A welding robot's elbow motor drives its reducer through one long pinion. All distances are from the motor's mounting face.

- Motor shaft: 19 mm diameter, ending at 35 mm, with an M6 thread 17 mm deep in its end
- Key: 6 × 6 × 18 mm, centred at 19 mm, 3.5 mm deep in the shaft
- Drives three gears of 49 teeth, module 1, spaced evenly on a radius of 34.5 mm; their teeth lie between 89 and 97 mm
- Passes through an oil-filled bore of 42 mm
- Torque 3.2 N m continuous and 9.6 N m peak, reversing, at up to 4,500 rpm
- Must not work loose along the shaft
- 600 a year

The 34.5 mm centres and 49-tooth gears leave 20 teeth of module 1. At peak, 9.6 N m on a 10 mm pitch radius gives 960 N, shared by three meshes. These small teeth reverse all day, so I use 16MnCr5, turned, hobbed and case-hardened at the teeth, with the bore ground afterwards.

The teeth run from 87 to 98 mm and overlap the gears at both ends. Behind them the stem is 17 mm, just under the 17.5 mm root, so the hob runs out freely. The stem sees only about 10 MPa in torsion.

A 31 mm sleeve takes the shaft and leaves 3.2 mm over the keyway. It clears the oil bore by 5.5 mm all round. The bore ends in a shoulder at 35 mm, and a 6.6 mm hole runs on to the tip. One long M6 screw can then pull the shoulder against the shaft's end.

In a plain bore the keyway would stop in solid metal at 30 mm, so the tool that slots it would have nowhere to run out, and neither would the grinding wheel at the shoulder. A recess of 26 mm diameter, turned from 30 to 35 mm, gives both 5 mm. It is just deeper than the keyway's corners, which reach 25.3 mm across, and leaves 2.5 mm of wall.

CAD program (CadQuery, mm):

```python
"""Elbow pinion."""

import math
import cadquery as cq

LEAD_IN = 0.5
CLEAR = {3: 3.4, 4: 4.5, 5: 5.5, 6: 6.6, 8: 9, 10: 11}
KEY_WIDE, KEY_IN_HUB = 6, 2.8  # DIN 6885 A
GEAR_LENGTH, TEETH = 57, 20  # A3
SHAFT, REACH = 19, 35
A3_OUTPUT = -70
A3_MOTOR = 75


def polar(r, angle):
    return r * math.cos(math.radians(angle)), r * math.sin(math.radians(angle))


def spaced(count, start=0):
    return [start + 360 * k / count for k in range(count)]


BACKLASH = 0.06


def gear_outline(plane, module, teeth, backlash=BACKLASH, tip=1.0):
    """Involute teeth of 20 degrees, the first on +x."""
    pitch, angle = module * teeth / 2, math.radians(20)
    base, root, top = pitch * math.cos(angle), pitch - 1.25 * module, pitch + tip * module
    involute = lambda a: math.tan(a) - a
    half = lambda r: math.degrees((math.pi * module / 2 - backlash) / (2 * pitch) + involute(angle) - involute(math.acos(min(base / r, 1))))
    low = max(base, root)
    middle = (low + top) / 2
    sketch = plane.moveTo(*polar(root, -half(low)))
    for a in spaced(teeth):
        sketch = (
            sketch.lineTo(*polar(low, a - half(low)))
            .threePointArc(polar(middle, a - half(middle)), polar(top, a - half(top)))
            .lineTo(*polar(top, a + half(top)))
            .threePointArc(polar(middle, a + half(middle)), polar(low, a + half(low)))
            .lineTo(*polar(root, a + half(low)))
            .lineTo(*polar(root, a + 360 / teeth - half(low)))
        )
    return sketch.close()


def tooth_gaps(module, teeth, start, end, backlash=BACKLASH):
    plane = cq.Workplane("XY", origin=(0, 0, start))
    blank = plane.circle(module * (teeth / 2 + 2)).extrude(end - start)
    gear = gear_outline(cq.Workplane("XY", origin=(0, 0, start)), module, teeth, backlash, 1.1).extrude(end - start)
    return blank.cut(gear)


SPAN = A3_MOTOR - A3_OUTPUT
SLEEVE_FROM, PINION_FACE, KEYWAY_TO = 8, 11, 30
RECESS = 26  # diameter of the run-out for the slotting tool and the grinding wheel, from the keyway's end to the shoulder
PINION_END = SPAN - GEAR_LENGTH + PINION_FACE - 1

# diameter and height of each corner
outside = [
    (SHAFT + 11, SLEEVE_FROM),
    (SHAFT + 12, SLEEVE_FROM + 0.5),
    (SHAFT + 12, REACH + 3),
    (TEETH - 3, REACH + 7),
    (TEETH - 3, PINION_END - PINION_FACE - 6),
    (TEETH + 2, PINION_END - PINION_FACE),
    (TEETH + 2, PINION_END - 0.5),
    (TEETH + 1, PINION_END),
]
inside = [
    (SHAFT + 1, SLEEVE_FROM),
    (SHAFT, SLEEVE_FROM + LEAD_IN),
    (SHAFT, KEYWAY_TO),
    (RECESS, KEYWAY_TO),
    (RECESS, REACH),
    (CLEAR[6], REACH),
    (CLEAR[6], PINION_END),
]
body = (
    cq.Workplane("XZ")
    .polyline([(d / 2, z) for d, z in outside + inside[::-1]])
    .close()
    .revolve(360, (0, 0), (0, 1))
)

keyway_floor = SHAFT / 2 + KEY_IN_HUB
keyway = (
    cq.Workplane("XY")
    .center(keyway_floor / 2, 0)
    .rect(keyway_floor, KEY_WIDE)
    .extrude(KEYWAY_TO + 1)  # it opens into the recess
)

result = body.cut(keyway).cut(tooth_gaps(1, TEETH, PINION_END - PINION_FACE - 6, PINION_END))
```
